- Carries a drone's battery under its hub; the pack is changed after every flight, by hand.
- Pack: 190 × 75 × 62 mm, 2 kg, long side fore and aft, on a thin foam pad. Its middle is 11 mm behind the tray's.
- Datum: the tray's centre. Four clamps press on the top face, with M3 threads at x ±58, y ±59. Screws 12 mm long come from below and need 9 mm inside the clamps.
- The clamps' rings leave 139 mm of width.
- Two hook-and-loop straps, 20 mm wide and 1.2 mm thick, go round pack and tray at x ±35.
- A hard landing doubles the pack's weight.
- Build 2,000 a year.

A flat plate is enough: 39 N from the pack at 2 g, carried at four corners. I make it 140 × 134 mm, which leaves 2.5 mm on each side between the clamps' rings. The pack overhangs at both ends, but both straps hold it over the tray.

It is 2 mm phenolic laminate, light and routed in one clamping. If the whole 39 N stood on the middle line, the bending across 118 mm would be about 17 MPa in the 104 mm of plate beside the centre window. With 2 mm of plate, the 12 mm screws still reach through the clamps.

The strap slots are 26 × 4 mm, centred 39.5 mm from the middle. Their inner edges lie in line with the pack's sides, so the straps pull straight down and keep it from sliding sideways. Four 40 × 12 mm slots and a 36 × 50 mm window take off weight. The narrow slots call for a 3 mm cutter.

The part in FreeCAD (millimetres):

```python
"""Battery tray."""

import FreeCAD as App
import Part
from FreeCAD import Vector

SIDES = (1, -1)
CLEAR = {2.5: 2.9, 3: 3.4, 4: 4.5}
PLATE_T = 2
TOP_WIDTH = 155
CLIP_SCREW = 18.5
SHELF_W, CLIP_Y = 134, TOP_WIDTH / 2 - CLIP_SCREW
TRAY_L = 140
TRAY_CLIPS = (-58, 58)
BATTERY = (190, 75, 62)
STRAP_W = 20
STRAPS = (-35, 35)
TRAY_SCREWS = [(x, s * CLIP_Y) for s in SIDES for x in TRAY_CLIPS]


def rounded_plate(length, width, radius):
    box = Part.makeBox(length, width, PLATE_T, Vector(-length / 2, -width / 2, 0))
    corners = [e for e in box.Edges if e.BoundBox.ZLength > PLATE_T / 2]
    return box.makeFillet(radius, corners)


def slot(x, y, length, width):
    r = width / 2
    h = length / 2 - r
    a, b = Vector(x - h, y - r, 0), Vector(x + h, y - r, 0)
    c, d = Vector(x + h, y + r, 0), Vector(x - h, y + r, 0)
    wire = Part.Wire([
        Part.LineSegment(a, b).toShape(),
        Part.Arc(b, Vector(x + h + r, y, 0), c).toShape(),
        Part.LineSegment(c, d).toShape(),
        Part.Arc(d, Vector(x - h - r, y, 0), a).toShape(),
    ])
    return Part.Face(wire).extrude(Vector(0, 0, PLATE_T))


cuts = [Part.makeCylinder(CLEAR[3] / 2, PLATE_T, Vector(x, y, 0)) for x, y in TRAY_SCREWS]
cuts += [slot(x, s * (BATTERY[1] / 2 + 2), STRAP_W + 6, 4) for x in STRAPS for s in SIDES]
cuts += [slot(x * 24, s * 54, 40, 12) for x in SIDES for s in SIDES]
cuts.append(rounded_plate(36, 50, 6))

tray = rounded_plate(TRAY_L, SHELF_W, 6).cut(cuts)

result = tray
Part.show(result)
```
